This member rolls between the fixed and the inner member of a ball slide, 215 mm forward. Measure x from the fixed member's back, y rearward from its front end, z from mid-height, slide shut.

Outside it run 4 mm balls at x = 3.22 and 10.78, z = ±19.28; inside it 5 mm balls at x = 7, z = ±14.96. All have 0.02 mm play at each raceway. Screw heads 7.6 mm wide stand on the fixed web up to x = 3.4, at z = 0, y = 65, 125 and 365; a key must reach the front two.

At the rear it must meet a bumper at y = 380 and, drawn out, a pad at y = 163.8. Both lie within z = ±8.8 from x = 1.2 up, and push with up to 300 N. It must also stop the outer ball strips there, and the inner cage at y = 302, below x = 7.4. A plastic buffer with two 6 mm studs, at y = 9 and 19, sits on its web at x = 5.2.

Fully drawn, 150 N acts 238 mm ahead of the front outer balls. We make 50,000 a year.

The section has to be a raceway on both sides of one sheet. I roll it from 1.2 mm S355 strip, zinc plated. Each flange has two concave seats for the outer balls, with a crest standing 1.4 mm up between them. The contact reaches 41° from vertical, so the balls also locate the member sideways. The inner balls run under the crest. A lip past the outer seat stiffens the edge.

The web rises into a ridge whose underside, at x = 4.0, clears the screw heads by 0.6 mm. Its windows, 14 × 8 mm, let a key through. The moment of 150 × 238 = 35,700 N mm on a modulus of about 640 mm³ gives 56 MPa.

Two prongs, 4.6 mm wide, straddle the rear screw's head with 0.4 mm to spare and meet pad and bumper. Small tabs stop the ball carriers. The front stud hole is 6.1 mm and locates the buffer; the rear one is 6.6 mm and takes up scatter in the studs' distance.

CAD program (CadQuery, mm):

```python
"""Intermediate member."""

from math import atan2, copysign, cos, degrees, hypot, pi, radians, sin, sqrt
import cadquery as cq

HEIGHT = 45
WIDTH = 14
OUTER_T = 1.2
OUTER_BALL, INNER_BALL = 4, 5
PLAY = 0.02  # between a ball and each raceway; balls of graded sizes set it for each batch of members
SEAT_R, RACE_R = OUTER_BALL / 2 + PLAY, INNER_BALL / 2 + PLAY
OUTER_ROWS, OUTER_ROW_Z = (OUTER_T + SEAT_R, WIDTH - OUTER_T - SEAT_R), HEIGHT / 2 - OUTER_T - SEAT_R
MIDDLE_T, MIDDLE_R, MIDDLE_X, MIDDLE_FRONT, MIDDLE_REAR = 1.2, 1.8, 2.2, 3, 380
LIP, LIP_ANGLE = 1.25, 55  # the lip hangs past the ball seats, and stiffens the member sideways
RIDGE_X, RIDGE_HALF, RIDGE_FOOT = 4.6, 8.8, 12.2  # the ridge in its web clears the screw heads
# Windows in the web. With the inner member off and the inner cage pushed back to its stop, a key reaches the screw at y = 65
# through the second one, slide shut, and the screw at y = 125 through the third, with this member drawn out 22;
# the first one meets no screw
ACCESS, ACCESS_YS = (14, 8), (48, 70, 150)
CAGE_REAR = 302
PRONG, PRONG_Z = (MIDDLE_REAR, 1, 4.6, 3, 0.5), 6.5  # two pass the screw heads, and meet the stop pad and the bumper
CREST_TAB = (MIDDLE_REAR, 1, 2.2, 2.7, 0.5)  # behind each ball retainer
CAGE_STOP = (CAGE_REAR, -1, 8, 2.1, 0.3)  # lies under the way of the inner member's rear tab
STUD_HOLE = 6.1
BUFFER_STUDS = (9, 19)
BUFFER_HOLES = (STUD_HOLE, 6.6)  # the front one locates it; the rear one (ISO 273 medium) takes up the scatter of the studs' distance
SHEET = 1.5


def polar(centre, length, angle):
    return centre[0] + length * cos(radians(angle)), centre[1] + length * sin(radians(angle))


SEAT = SEAT_R + MIDDLE_T / 2
CREST_R = RACE_R + MIDDLE_T / 2
RACE = RACE_X, RACE_Z = WIDTH / 2, OUTER_ROW_Z - sqrt((SEAT + CREST_R) ** 2 - (WIDTH / 2 - OUTER_ROWS[0]) ** 2)
SHOULDER = MIDDLE_X + MIDDLE_R, OUTER_ROW_Z - sqrt((SEAT + MIDDLE_R) ** 2 - (MIDDLE_X + MIDDLE_R - OUTER_ROWS[0]) ** 2)
LIP_BEND = OUTER_ROWS[1], OUTER_ROW_Z - SEAT - MIDDLE_R
MIDDLE_END = MIDDLE_REAR - 2 * MIDDLE_T
MIDDLE_PATH = [(RIDGE_X, 0, 0), (RIDGE_X - MIDDLE_R, RIDGE_HALF, MIDDLE_R), (MIDDLE_X + MIDDLE_R, RIDGE_FOOT, -MIDDLE_R), (*SHOULDER, -MIDDLE_R),
               (OUTER_ROWS[0], OUTER_ROW_Z, SEAT), (*RACE, -CREST_R), (OUTER_ROWS[1], OUTER_ROW_Z, SEAT), (*LIP_BEND, -MIDDLE_R),
               (*polar(polar(LIP_BEND, MIDDLE_R, 90 - LIP_ANGLE), LIP, -LIP_ANGLE), 0)]


def straights(path):
    """Length and heading of the straights before, between and after the bends of a mid-line."""
    runs = []
    for (x0, z0, r0), (x1, z1, r1) in zip(path, path[1:]):
        length = sqrt(max(0, hypot(x1 - x0, z1 - z0) ** 2 - (r1 - r0) ** 2))
        runs.append((length, degrees(atan2(z1 - z0, x1 - x0) - atan2(r1 - r0, length))))
    return runs


def turn(before, after):
    return (after - before + 180) % 360 - 180


def strip(path, t, y=0):
    """The section of a bent strip of thickness t."""
    runs, point = straights(path), path[0][:2]
    stations = [(point, runs[0][1], False)]  # point, heading, whether it is halfway round a bend
    for (length, heading), (_, after), (_, _, r) in zip(runs, runs[1:] + runs[-1:], path[1:]):
        if length > 0.001:
            point = polar(point, length, heading)
            stations.append((point, heading, False))
        if r:
            angle = turn(heading, after)
            quarter = copysign(90, angle)
            centre = polar(point, abs(r), heading + quarter)
            for part in (0.5, 1):
                point = polar(centre, abs(r), heading - quarter + part * angle)
                stations.append((point, heading + part * angle, part < 1))

    # out along one face of the sheet, and back along the other
    outline = [(polar(p, t / 2, heading + 90), halfway) for p, heading, halfway in stations]
    outline += [(polar(p, t / 2, heading - 90), halfway) for p, heading, halfway in reversed(stations)]
    section = cq.Workplane("XZ", origin=(0, y, 0)).moveTo(*outline[0][0])
    via = None
    for p, halfway in outline[1:]:
        if halfway:
            via = p
        elif via:
            section = section.threePointArc(via, p)
            via = None
        else:
            section = section.lineTo(*p)
    return section.close()


def tab_blank(tab, t):
    """The root's y and the flat length of a tab, whose inside radius is t."""
    face, way, _, height, _ = tab
    return face - 2 * t * way, height + (pi / 2 - 1) * 1.5 * t


def profile(path, t, start, end):
    """Extrudes a section, and its mirror image, along the rail."""
    return strip(path, t, start).extrude(start - end).mirror("XY", union=True)


def pierce(body, x, ys, length, width=None):
    """Round holes, or slots, along the middle of the web that lies at x."""
    holes = cq.Workplane("YZ", origin=(x, 0, 0)).pushPoints([(y, 0) for y in ys])
    holes = holes.slot2D(length, width) if width else holes.circle(length / 2)
    return body.cut(holes.extrude(SHEET, both=True))


def lance(body, tab, t, origin, up):
    """Frees a tab in the sheet whose middle passes through origin, and bends it toward up."""
    _, way, width, height, radius = tab
    root, length = tab_blank(tab, t)
    x, y, z = origin
    sheet = cq.Plane(origin=(x, y + root, z), xDir=(0, way, 0), normal=up)
    window = cq.Workplane(sheet).box(length + t, width + 2 * t, t, centered=(False, True, True))
    tongue = (
        strip([(0, 0, 0), (0, 1.5 * t, 1.5 * t), (1.5 * t, height, 0)], t)
        .extrude(width / 2, both=True)
        .faces(">Z").edges("|X").fillet(radius)
    )
    return body.cut(window).union(tongue.val().moved(cq.Location(sheet)))


member = profile(MIDDLE_PATH, MIDDLE_T, MIDDLE_FRONT, MIDDLE_END)
member = pierce(member, RIDGE_X, ACCESS_YS, *ACCESS)
for y, diameter in zip(BUFFER_STUDS, BUFFER_HOLES):
    member = pierce(member, RIDGE_X, [y], diameter)
member = lance(member, CAGE_STOP, MIDDLE_T, (RIDGE_X, 0, 0), (1, 0, 0))
for side in (1, -1):
    member = lance(member, PRONG, MIDDLE_T, (RIDGE_X, 0, side * PRONG_Z), (-1, 0, 0))
    member = lance(member, CREST_TAB, MIDDLE_T, (RACE_X, 0, side * (RACE_Z + CREST_R - 0.1)), (0, 0, side))

result = member
```
